This is the visible upper part of a shower column. It stands on the mixer, carries the rain arm, and hides the water pipes. Heights are from its foot.

- Length 991 mm. Outside as the mixer: 55 mm wide, flat back, sides 17 mm deep, front crowned 4 mm more.
- Inside: solid blocks fill the first 20 mm and last 60 mm. Bosses, 22 mm across and 16 mm deep, stand against the back at 70 and 370 mm; they must be fixed there after sliding in.
- Jet stems of 15 mm enter the bosses from the front.
- Arm: a 13 mm spigot, 13.6 mm over its seal, enters the front at 959.8 mm; two M5 countersunk screws pass from the back at 966 mm, 10 mm either side of centre.
- Wall lug: M5 screw in the back at 973 mm.
- The arm brings in 46 N m.
- Stray water must drain. Bright chrome, 5,000 a year.

One constant section, nearly a metre long, points to drawn tube: C260 brass, sawn, drilled, polished and chrome plated. Five kilometres a year justify a special drawing die.

The wall is 2 mm. That leaves 17 mm of depth at the middle, enough for the 16 mm bosses. At the crown, which lies furthest from the neutral axis, the section has a modulus of about 1,600 mm³, so 46 N m gives 29 MPa, or at most 40 MPa where a jet's holes cut front and back.

The front has only the holes that neighbours need: 15.5 mm for each jet stem, 14.5 mm for the arm's spigot and two of 5.5 mm for its screws, which are countersunk in the back. Behind each boss a 10 mm hole lets solder and heat in. Soldering at low temperature also keeps the drawn tube's strength.

Two 5 mm vents in the back, at 23 and 928 mm, lie just beyond the end blocks, so the closed space can be rinsed and drains.

The part in CadQuery (millimetres):

```python
"""Upper riser."""

import math

import cadquery as cq

HEIGHT, WIDTH, FRONT, CROWN, RISER_BACK = 1550, 55, 30, 4, 13
RISER_WALL = 2
MIXER_H = 432
BAR = 254
JET_HEIGHTS = (46, 629, 929)
UPPER_FOOT = MIXER_H + BAR / 2
LUG_SCREW = 18
SOCKET_MOUTH = 14
SPIGOT_BLOCK = 20
TOP_BLOCK = 60
VENT_D = 5
SOLDER_HOLE = 10
ARM_H = 1512
ARM_SPIGOT_Y = 6.8
ARM_SCREW_X = 10
ARM_SCREW_Y = 13
JET_COLLAR = 15

FRONT_PLANE = cq.Workplane("XY", origin=(0, 0, FRONT + CROWN))
BACK_PLANE = cq.Workplane("back", origin=(0, 0, RISER_BACK))


def column(length, inset=0.0):
    """Flat back and crowned front, lying in XZ so that it is extruded along Y."""
    radius = (WIDTH**2 / 4 + CROWN**2) / (2 * CROWN)
    half = WIDTH / 2 - inset
    shoulder = FRONT + CROWN - radius + math.sqrt((radius - inset) ** 2 - half**2)
    return (
        cq.Workplane("XZ")
        .moveTo(-half, RISER_BACK + inset)
        .lineTo(half, RISER_BACK + inset)
        .lineTo(half, shoulder)
        .threePointArc((0, FRONT + CROWN - inset), (-half, shoulder))
        .close()
        .extrude(-length)
        .edges("|Y")
        .fillet(0.6 if inset else 1.2)
    )


def riser(foot, top, lug, vents):
    """A dry tube. Each boss is soldered through a hole in its back, and the vents let it be rinsed and drained."""
    jets = [(0, h - foot) for h in JET_HEIGHTS if foot < h < top]
    return (
        column(top - foot)
        .cut(column(top - foot, RISER_WALL))
        .copyWorkplane(FRONT_PLANE)
        .pushPoints(jets)
        .hole(JET_COLLAR + 0.5, 4)
        .copyWorkplane(BACK_PLANE)
        .pushPoints([(0, lug)])
        .hole(5.5, RISER_WALL)
        .copyWorkplane(BACK_PLANE)
        .pushPoints(jets)
        .hole(SOLDER_HOLE, RISER_WALL)
        .copyWorkplane(BACK_PLANE)
        .pushPoints([(0, y) for y in vents])
        .hole(VENT_D, RISER_WALL)
    )


UPPER_L = HEIGHT - UPPER_FOOT
UPPER_VENTS = [SPIGOT_BLOCK + 3, UPPER_L - TOP_BLOCK - 3]

arm = ARM_H - UPPER_FOOT
result = (
    riser(UPPER_FOOT, HEIGHT, UPPER_L - LUG_SCREW, UPPER_VENTS)
    .copyWorkplane(FRONT_PLANE)
    .pushPoints([(0, arm + ARM_SPIGOT_Y)])
    .hole(SOCKET_MOUTH + 0.5, 4)
    .copyWorkplane(BACK_PLANE)
    .pushPoints([(x, arm + ARM_SCREW_Y) for x in (-ARM_SCREW_X, ARM_SCREW_X)])
    .cskHole(5.5, 11.2, 90)
)
```
